This is the root of a powered finger: it turns on the knuckle pin, is driven by a link and carries the finger's two side plates. Datum: the knuckle axis; x along the finger, z toward the pad.

- Knuckle pin 3.5 mm, between two fixed cheeks 5.3 mm apart, 9.3 mm over their outsides and 3.6 mm in radius.
- Link: 5.2 mm wide, on a 2.52 mm pressed pin, 7 mm from the axis at 64° from x. It pulls with up to 1,160 N.
- Side plates: 1.2 mm thick, 6.6 mm apart, on 2.02 mm dowels at (8.4, 0.2) and (13.6, 0.9). They bring up to 4.4 N m about the dowels, and with it 515 N toward the knuckle and 187 N toward the finger's back.
- A coupling rod 2 mm thick passes along the middle, under the knuckle pin and the dowels. It comes nearest when the finger is shut: just under 0.2 mm from the pin and 0.4 mm from the first dowel.
- Fixed stop: a nose of 2.2 mm radius, centred at (3.6, −4.2) when the finger is straight. There it takes 49 N on the pad, 71 mm out.
- Turns 90°, greased, daily use. 600 a year.

Link, cheeks and plates all compete for 9 mm of width, so the part changes width along its length. The hub is 5.15 mm wide and turns between the cheeks. Two ears, 1.8 mm thick, straddle the link and swing round the outside of the cheeks with 0.3 mm to spare. The tongue is 6.6 mm wide where the plates lie flush.

Each ear takes half the link's pull. 580 N on 2.5 × 1.8 mm is 129 MPa, and I estimate 280 at its root, which suits 7075. Milling cuts the outline and all four holes in one set-up; the two for the dowels are then reamed in line with the plates. Hard anodising protects the turning faces.

A slot 2.3 mm wide under the tongue lets the rod through. The dowels stand 5.25 mm apart, so the plates' 4.4 N m puts about 840 N on each. With half the plates' direct force added, the outer one carries about 940 N. On the 4.3 mm of tongue beside the slot that is 109 MPa, which 7075 bears.

The heel cups the fixed nose when the finger is straight, so a push on the pad doesn't reach the link.

The part in FreeCAD (millimetres):

```python
"""Knuckle fork. Hub, both ears of the crank, and the tongue that carries the side plates, in one piece."""

import math
import FreeCAD as App
import Part
from FreeCAD import Vector

KNUCKLE_RANGE = (-10, 80)
DOWEL_HOLE = 2
SIDE_PLAY = 0.1
CHANNEL_W = 5.3
CHEEK_R = 3.6
KNUCKLE_PIN = 3.5
CRANK_R = 7
CRANK_ANGLE = 64
CRANK_BOSS = 2.6
CRANK_ROOT = (11, 7.4, -4.5)
CRANK_HOLE = 2.5
ROD_ROOT = (2.8, -4.8)
NOSE_R = 2.2
ROD_T = 2
SLOT_W = ROD_T + 2 * SIDE_PLAY
PLATE_GAP = 6.6
SIDE_PLATE_T = 1.2
PLATES_W = PLATE_GAP + 2 * SIDE_PLATE_T
FORK_HUB_R, FORK_HUB_W, CHEEK_PLAY = 2.7, CHANNEL_W - 0.15, 0.3
LINK_GAP, LINK_FLOOR, LINK_FLOOR_ANGLE = CHANNEL_W + SIDE_PLAY, 2.8, 100  # between the fork's ears; its floor: how far from the hinge, and which way
TONGUE_R, TONGUE_PINS, TONGUE_SLOT, PLATE_NOSE_R, PLATE_SEAT_FLANKS = 2, [(8.4, 0.2), (13.6, 0.9)], 0.2, 2.1, (-35, 25)


def polar(r, angle, about=(0, 0)):
    return about[0] + r * math.cos(math.radians(angle)), about[1] + r * math.sin(math.radians(angle))


def turned(point, angle):
    return polar(math.hypot(*point), math.degrees(math.atan2(point[1], point[0])) + angle)


def side(point):
    """A point (x, z) of the side view, in space."""
    return Vector(point[0], 0, point[1])


def wrap(circles):
    """The face inside a band laid anticlockwise round circles (x, z, r); it passes inside those of negative r."""
    runs = []
    for (ax, az, ar), (bx, bz, br) in zip(circles, circles[1:] + circles[:1]):
        way = math.degrees(math.atan2(bz - az, bx - ax) - math.asin((br - ar) / math.hypot(bx - ax, bz - az)))
        runs.append((polar(ar, way - 90, (ax, az)), polar(br, way - 90, (bx, bz)), way))
    edges = []
    for (x, z, r), (_, end, way_in), (start, stop, way_out) in zip(circles, runs[-1:] + runs[:-1], runs):
        if r:
            swing = (way_out - way_in) % 360 if r > 0 else -((way_in - way_out) % 360)
            middle = polar(r, way_in - 90 + swing / 2, (x, z))
            edges.append(Part.Arc(side(end), side(middle), side(start)).toShape())
        edges.append(Part.LineSegment(side(start), side(stop)).toShape())
    return Part.Face(Part.Wire(edges))


def polygon(points):
    return Part.Face(Part.makePolygon([side(p) for p in points + points[:1]]))


def slab(face, width, y=0):
    """A side view (x, z) drawn out across y."""
    return face.translated(Vector(0, y - width / 2, 0)).extrude(Vector(0, width, 0))


def beyond(distance, angle, reach=30):
    """The half plane behind a straight floor that lies at that distance from the origin, in that direction."""
    return polygon([turned(p, angle) for p in ((distance, -reach), (distance, reach), (-reach, reach), (-reach, -reach))])


CRANK = polar(CRANK_R, CRANK_ANGLE)


def pin_hole(x, z, d):
    return Part.makeCylinder(d / 2, 40, Vector(x, -20, z), Vector(0, 1, 0))


OPEN_NOSE = turned(ROD_ROOT, -KNUCKLE_RANGE[0])


def fork_outline():
    """When the finger is straight its heel rests on the housing's nose, which carries the load in place of the drive."""
    return wrap([(0, 0, FORK_HUB_R), (*OPEN_NOSE, -NOSE_R), (*polar(NOSE_R + 0.65, 10, OPEN_NOSE), 0.6), (*TONGUE_PINS[1], TONGUE_R), CRANK_ROOT, (*CRANK, CRANK_BOSS)])


def cheek_room():
    """What is cut from each side of the fork, so that its hub goes between the housing's cheeks and its ears swing round them."""
    r = CHEEK_R + CHEEK_PLAY
    return wrap([(*OPEN_NOSE, NOSE_R), (6, -0.7, -2), (0, 0, r), (*CRANK, -CRANK_BOSS), (0.5, 10.6, NOSE_R), (-2.5, 10.6, NOSE_R), (-2.5, -2.5, NOSE_R)])


def plate_seat():
    """The notch behind each ear, in which a side plate's nose lies flush."""
    return wrap([(*TONGUE_PINS[0], PLATE_NOSE_R + SIDE_PLAY), *((*polar(6.5, angle, TONGUE_PINS[0]), PLATE_NOSE_R + SIDE_PLAY) for angle in PLATE_SEAT_FLANKS)])


fork = slab(fork_outline(), PLATES_W)
fork = fork.cut(slab(beyond(-LINK_FLOOR, LINK_FLOOR_ANGLE + 180), LINK_GAP))
fork = fork.cut(slab(beyond(TONGUE_SLOT, 90), SLOT_W + SIDE_PLAY))
for face, left in ((cheek_room(), FORK_HUB_W), (plate_seat(), PLATE_GAP)):
    for way in (1, -1):
        fork = fork.cut(slab(face, 2, way * (left / 2 + 1)))
for hole in (pin_hole(0, 0, KNUCKLE_PIN), pin_hole(*CRANK, CRANK_HOLE), *(pin_hole(*p, DOWEL_HOLE) for p in TONGUE_PINS)):
    fork = fork.cut(hole)

result = fork.removeSplitter()
Part.show(result)
```
